Carries an encoder's glass disc on the tail of a motor shaft, and clamps the rear bearing's inner ring. Distances run rearward from that ring's rear face.
- Shaft tail: 5.98 mm across, 7.7 mm long, with an M3 thread in its end for a socket screw and a 6 mm toothed washer.
- Bearing: inner ring 9.6 mm across; the outer ring, from 10.1 mm, stands still.
- Bracket opening round the hub: 14.4 mm, up to 1.6 mm.
- Encoder's light source, fixed on one side of the hub: its plastic nest starts 5.6 mm off the axis and reaches up to 7.1 mm; the source itself starts 6.6 mm off the axis and reaches up to 9.4 mm. Its light crosses the disc from 7.2 mm off the axis outward.
- Disc: 22 mm across, 8 mm bore, 0.8 mm thick. Its front face sits at 10 mm. It is shifted by up to 0.1 mm to centre its track, then bonded.
- A circuit board starts at 13 mm, with a 7 mm hole on the axis.
- Up to 5000 r/min, about 107 °C.
- 50,000 a year.

The disc has to run true, so bore, nose and disc seat are turned in one chucking. Brass C360 cuts cleanly at this size.

The nose is 8.4 mm across and presses only on the inner ring. The bore is 8.3 mm deep against a tail of 7.7 mm. The 0.6 mm left over means that the screw pulls the hub onto the bearing and not onto the shaft's end.

A flange 11.6 mm across and 1.2 mm thick gives the glass a bonded seat about 1.8 mm wide. The spigot through the disc is 7.8 mm, which leaves the 0.1 mm each way for centring. It stands 0.2 mm above the glass, so the toothed washer bears on brass and never touches the disc.

The model, in build123d:

```python
"""Disc hub."""

from build123d import *

LEAD_IN = 0.3  # chamfer of bores and spigots
REAR_BEARING = (6, 17, 6, 9.6, 10.1)  # 606: bore, outside, width, inner ring's rim, outer ring's bore
HUB_NOSE_D, HUB_FLANGE_D, HUB_FLANGE_T, HUB_SEAT, HUB_L, HUB_BORE_L = 8.4, 11.6, 1.2, 10, 11, 8.3
DISC_ID = 8
DISC_PLAY = 0.2
M3_CLEAR = 3.4


def outline(points, plane=Plane.XZ):
    """A polygon as a sketch; on XZ its points are radius and height."""
    with BuildSketch(plane) as sketch:
        Polygon(*points, align=None)
    return sketch.sketch


bore, nose, flange, pilot = REAR_BEARING[0] / 2, HUB_NOSE_D / 2, HUB_FLANGE_D / 2, (DISC_ID - DISC_PLAY) / 2
with BuildPart() as hub:
    revolve(outline([(bore + LEAD_IN, 0), (nose, 0), (nose, HUB_SEAT - HUB_FLANGE_T), (flange, HUB_SEAT - HUB_FLANGE_T), (flange, HUB_SEAT),
                     (pilot, HUB_SEAT), (pilot, HUB_L - LEAD_IN), (pilot - LEAD_IN, HUB_L), (M3_CLEAR / 2, HUB_L),
                     (M3_CLEAR / 2, HUB_BORE_L), (bore, HUB_BORE_L), (bore, LEAD_IN)]), Axis.Z)

result = hub.part
```
